Rear wall of a gravity pet feeder's food store, which either stands on the floor or hangs on a wall. Needed: 4,000 a year.

Measured from the middle (x) and the floor (z):

- The sides' rear flanges lie outside it. M5 screws come through them at x ±141.5, z 150, 315 and 480, into threads in this panel. Nut heads stand 0.3 proud. The side walls' inner faces are at x ±149.2.
- At the bottom a ramp meets it at z 108. The ramp's upright flange, in front of the panel, has M5 threads at x ±72.5, z 116, screwed from behind.
- The shut lid's underside is at z 523.5.
- Some users hang the feeder on two 5 mm screws at x ±120, z 480, with spacers, as the heads of the body's screws stand 4.8 behind the panel. Full, it weighs 165 N. For all others the food store must stay closed there.
- The food presses on it with up to 120 N.
- Damp, food-grade.

A flat folded sheet does this: 0.76 galvanised steel, laser-cut, folded and powder-coated.

It runs from z 90, below the ramp's screws, to 523, just under the lid. The top edge is hemmed inward, because hands and bags pass over it and the middle of that edge is free. Each side edge turns 4.5 inward from z 139 to 491, past all three nuts. That gives the nuts about 1.5 hole diameters of metal where a plain edge would leave one, and stiffens the panel against the food.

For hanging I cut two knock-outs of 6 mm instead of open holes. A ring 0.6 wide is cut through except for two bridges of 1 mm, so the disc stays in until it is pushed out. Hung full, each screw bears with 83 / (5 × 0.76) = 22 MPa on the sheet. How far the panel bends round the screws is still to be tested.

CAD program (FreeCAD, mm):

```python
"""Back panel. z = 0 is its bottom edge, 90 above the floor; y = 0 is its outer face, and y runs inward."""

import FreeCAD as App
import Part
from FreeCAD import Vector
from math import cos, radians, sin

T, R = 0.76, 0.8
HEM = 3.5
RELIEF = 2  # a flange ends this far from the outside of the next one
M5_HOLE = 6
NUT_HOLE = 7
NUT_HEAD = 0.3
INSET = T + NUT_HEAD  # from the outside of the body to the outside of an inner panel
WIDTH, DEPTH, HEIGHT = 300, 245, 523
TRAY_W = WIDTH - 2 * INSET
PANEL_W = TRAY_W - 2 * RELIEF
RETURN, RETURN_END = 4.5, 11  # the side edges turn inward, for 1.5 d of metal beside the rivet nuts
SCREW_X, CROSS_SCREW_X = 141.5, 72.5
BACK_Z, BACK_SCREWS = 90, (150, 315, 480)
WALL_HOLE, WALL_PITCH, WALL_Z = 6, 240, 480  # knock-outs for two 5 mm wall screws with spacers
WALL_CUT, WALL_BRIDGE = 0.6, 1  # they stay shut until the feeder is to be hung
TROUGH_Z = 50
KNEE, RAMP_ANGLE = 124, 26
RAMP = (DEPTH - 2 * INSET - KNEE) / cos(radians(RAMP_ANGLE))
TAB_SCREW = 8
HANDS = (1, -1)  # right, left

BACK_NUTS = [(h * SCREW_X, z - BACK_Z) for z in BACK_SCREWS for h in HANDS]
TAB_Z = TROUGH_Z + RAMP * sin(radians(RAMP_ANGLE)) + TAB_SCREW - BACK_Z
TAB_NUTS = [(h * CROSS_SCREW_X, TAB_Z) for h in HANDS]
WALL_SCREWS = [(h * WALL_PITCH / 2, WALL_Z - BACK_Z) for h in HANDS]


def rounded_block(width, y, low, high, radius):
    """A block centred on x = 0, with its two upright edges at y rounded."""
    block = Part.makeBox(width, RETURN, high - low, Vector(-width / 2, y, low))
    edges = [
        e
        for e in block.Edges
        if e.BoundBox.ZLength > (high - low) / 2 and abs(e.CenterOfMass.y - y) < 1e-4
    ]
    return block.makeFillet(radius, edges)


def returns(low, high):
    """An upright panel on y = 0 from z = low to high, with both edges turned inward along the sides."""
    outside = rounded_block(TRAY_W, 0, low, high, R + T)
    inside = rounded_block(TRAY_W - 2 * T, T, low, high, R)
    return outside.cut(inside)


def holes(points, d):
    """Cutters for a hole through the sheet at each point."""
    return Part.makeCompound(
        [Part.makeCylinder(d / 2, T, Vector(x, 0, z), Vector(0, 1, 0)) for x, z in points]
    )


def at(y, z):
    """A point of the sheet's profile, at the left end of the panel."""
    return Vector(-PANEL_W / 2, y, z)


# upright sheet with a hem along its top edge
bend_z = HEIGHT - BACK_Z - R - T
profile = [
    Part.LineSegment(at(0, 0), at(0, bend_z)),
    Part.Arc(at(0, bend_z), at(R + T, bend_z + R + T), at(2 * (R + T), bend_z)),
    Part.LineSegment(at(2 * (R + T), bend_z), at(2 * (R + T), bend_z - HEM)),
    Part.LineSegment(at(2 * (R + T), bend_z - HEM), at(2 * R + T, bend_z - HEM)),
    Part.LineSegment(at(2 * R + T, bend_z - HEM), at(2 * R + T, bend_z)),
    Part.Arc(at(2 * R + T, bend_z), at(R + T, bend_z + R), at(T, bend_z)),
    Part.LineSegment(at(T, bend_z), at(T, 0)),
    Part.LineSegment(at(T, 0), at(0, 0)),
]
panel = Part.Face(Part.Wire([p.toShape() for p in profile])).extrude(Vector(PANEL_W, 0, 0))
panel = panel.fuse(returns(BACK_SCREWS[0] - RETURN_END - BACK_Z, BACK_SCREWS[-1] + RETURN_END - BACK_Z))
panel = panel.removeSplitter()
panel = panel.cut(holes(BACK_NUTS, NUT_HOLE)).cut(holes(TAB_NUTS, M5_HOLE))

# knock-outs: ring cuts interrupted by two bridges
bridges = Part.makeCompound(
    [
        Part.makeBox(2 * WALL_HOLE, T, WALL_BRIDGE, Vector(x - WALL_HOLE, 0, z - WALL_BRIDGE / 2))
        for x, z in WALL_SCREWS
    ]
)
knockouts = holes(WALL_SCREWS, WALL_HOLE).cut(holes(WALL_SCREWS, WALL_HOLE - 2 * WALL_CUT)).cut(bridges)

result = panel.cut(knockouts)
Part.show(result)
```
